A robot arm turns on a thin ball bearing, 65 mm outside and 7 mm wide. We need the part that holds its outer race, one below and one above, 6,000 a year in all.

From the bearing's axis: the outer race's end face runs from 60 to 65 mm diameter. A turning disc of 55 mm diameter lies level with each part and must never touch it. Four M3 hexagon posts stand on a 51 mm square, and spacers 6.8 mm long separate the two parts.

The race is centred by the servo's shaft, not by this part, and must be free to shift until the screws are tight. The arm tilts the bearing with up to 1.4 N m. Dry indoor use.

The two parts must squeeze the race endways and leave it free sideways. A plain flat ring does that, so it is laser cut from 2 mm 5052 sheet and anodised, with no further machining. Both places take the same ring.

The 60 mm bore covers the full 2.5 mm width of the race's face and leaves 2.5 mm all round to the turning disc. There is no step to locate the race, since that would fight the servo's shaft.

The spacers are 0.2 mm shorter than the bearing, so the screws press the rings onto the race before they seat on the spacers. Tilt adds only about 23 N at the race, 1.4 N m over 60 mm.

An outside diameter of 80 mm leaves 2.2 mm of metal beyond the 3.4 mm post holes.

The part in CadQuery (millimetres):

```python
"""Clamp ring."""

import cadquery as cq

SHEET = 2
CLEAR = {2: 2.4, 2.5: 2.9, 3: 3.4, 4: 4.5}
COLUMNS = [(x, y) for x in (-25.5, 25.5) for y in (-25.5, 25.5)]
RING_D = 80
RING_BORE = 60

result = (
    cq.Workplane("XY")
    .circle(RING_D / 2)
    .circle(RING_BORE / 2)
    .pushPoints(COLUMNS)
    .circle(CLEAR[3] / 2)
    .extrude(SHEET)
)
```
